We need the cross wall behind the battery of an indoor robot. It carries the rear of the load deck, up to 760 N, and the motor drive. Datum: robot's middle, heights from the ground.

Its front face stands at y = 160, on a floor plate whose top is at 132. The deck's seat is at 296, with M6 screws at x ±165, y 177. Four lengthwise walls, 3 mm thick and with their tops at 174, cross it with inner faces at x ±87 and ±148. The housing's inner faces are at x ±223, and it is lowered over the wall from above.

The drive bolts to the rear face with M3 at x ±70, heights 149 and 225. Motor leads with 25 × 9 plugs pass at x ±114, height 205; light leads at x ±153, height 250. Cooling air and the panel's leads pass at the top middle. We build 300 a year.

One sheet can be wall and deck seat at once. I use 3 mm S235, laser-cut, with its top edge bent to the rear as a flange 372 mm wide and 31 mm deep. The flange holds the two deck nuts. Their holes are drilled after welding, through a jig, because welding moves the flange.

Four tenons enter the floor plate. Slots open at the bottom let the wall drop over the lengthwise walls up to 174.4 mm, so the frame holds itself together for welding.

The wall is 442 mm wide, 2 mm clear of the housing at each side, and 8 mm chamfers at its top corners lead the housing on.

A window of 156 × 38 mm passes air and leads. The motor leads get 35 mm holes, so that a grommet with a 29 mm bore still passes their plug, whose diagonal is 27 mm. The light leads get 20 mm holes.

The part in OpenSCAD (millimetres):

```openscad
// Rear bulkhead, the cross wall behind the battery. Cooling air and the panel's leads pass through its window.

$fn = 96;
eps = 0.01;

WIDTH = 450;
CORNER = 50;
TOWER_Z = 296;
STRIP_LEG = 24;
REAR_SCREWS = [[-165, 177], [165, 177]];
// the floor plate: underside, thickness, and how far its edge lies inside the housing's outer face
BASE_Z = 128;
BASE_T = 4;
BASE_INSET = 4;
FLOOR_Z = BASE_Z + BASE_T;
FRAME_T = 3;
TENON = 20;
TENON_H = 3.5;
TENON_PLAY = 0.4;
WEB_X = 87;
GUSSET_Z = 174;
RAIL_X = 148;
BULKHEAD_Y = 160;
BULKHEAD_X = WIDTH / 2 - BASE_INSET;
BULKHEAD_TENONS = [-180, -45, 45, 180];
BULKHEAD_FLANGE = 31;
REAR_WINDOW = [156, 242, 280];  // width, low, high
GROMMET_D = 35;
SMALL_GROMMET_D = 20;
GROMMET_X = 114;
MOTOR_LEAD_Z = 205;
WALL_GROMMETS = [[GROMMET_X, MOTOR_LEAD_Z], [-GROMMET_X, MOTOR_LEAD_Z]];
LIGHT_LEAD_X = WIDTH / 2 - CORNER - STRIP_LEG + 2;
LIGHT_LEAD_Z = 250;
LIGHT_GROMMETS = [[LIGHT_LEAD_X, LIGHT_LEAD_Z], [-LIGHT_LEAD_X, LIGHT_LEAD_Z]];
CLINCH_HOLE = 8.7;  // for the M6 self-clinching nuts
DRIVE_Z = 187;
DRIVE_HOLES = [140, 76];
DRIVE_SCREWS = [for (sx = [-1, 1], sz = [-1, 1]) [sx * DRIVE_HOLES[0] / 2, DRIVE_Z + sz * DRIVE_HOLES[1] / 2]];
SIDES = [1, -1];  // left, right

knee = TOWER_Z - 3 * FRAME_T;
reach = 186;

// An upright sheet whose front face is at y, drawn in x and z.
module across(y, t) {
    translate([0, y + t, 0])
        rotate([90, 0, 0])
            linear_extrude(t)
                children();
}

function arc(centre, r, from, to, steps = 24) =
    [for (i = [0:steps]) let (a = from + (to - from) * i / steps) centre + r * [cos(a), sin(a)]];

// An outline that is symmetric about x = 0, from its right half.
function both_halves(half) =
    concat(half, [for (i = [len(half) - 1:-1:0]) [-half[i][0], half[i][1]]]);

module circles(d, places) {
    for (p = places)
        translate(p)
            circle(d = d);
}

// The wall's lower edge: tenons for the floor plate.
module bulkhead_foot() {
    for (x = BULKHEAD_TENONS)
        translate([x, FLOOR_Z])
            square([TENON, 2 * TENON_H], center = true);
}

// The slots that drop over the four lengthwise walls. Each of the outer two is pushed against its slot's inner side and tacked.
module bulkhead_slots() {
    w = FRAME_T + TENON_PLAY;
    for (s = SIDES, x = [WEB_X, RAIL_X + TENON_PLAY / 2])
        translate([s * (x + FRAME_T / 2) - w / 2, TENON_PLAY])
            square([w, GUSSET_Z]);
}

module lead_window(width, low, high) {
    translate([0, (low + high) / 2])
        offset(r = 5)
            square([width - 10, high - low - 10], center = true);
}

module wall() {
    half = [[BULKHEAD_X, FLOOR_Z], [BULKHEAD_X, knee - 8], [BULKHEAD_X - 8, knee]];  // the chamfer leads the shell on
    difference() {
        union() {
            polygon(both_halves(half));
            bulkhead_foot();
        }
        circles(GROMMET_D, WALL_GROMMETS);
        circles(SMALL_GROMMET_D, LIGHT_GROMMETS);
        circles(3, DRIVE_SCREWS);
        lead_window(REAR_WINDOW[0], REAR_WINDOW[1], REAR_WINDOW[2]);
        bulkhead_slots();
    }
}

// The bent top edge, with an inside radius of one sheet thickness.
module flange() {
    bend = [BULKHEAD_Y + 2 * FRAME_T, TOWER_Z - 2 * FRAME_T];
    rotate([90, 0, 90])
        linear_extrude(2 * reach, center = true)
            polygon(concat(
                [[BULKHEAD_Y + BULKHEAD_FLANGE, TOWER_Z]],
                arc(bend, 2 * FRAME_T, 90, 180),
                [[BULKHEAD_Y, knee - eps], [BULKHEAD_Y + FRAME_T, knee - eps]],
                arc(bend, FRAME_T, 180, 90),
                [[BULKHEAD_Y + BULKHEAD_FLANGE, TOWER_Z - FRAME_T]]
            ));
}

across(BULKHEAD_Y, FRAME_T)
    wall();
difference() {
    flange();
    translate([0, 0, TOWER_Z - FRAME_T - eps])
        linear_extrude(FRAME_T + 2 * eps)
            circles(CLINCH_HOLE, REAR_SCREWS);
}
```
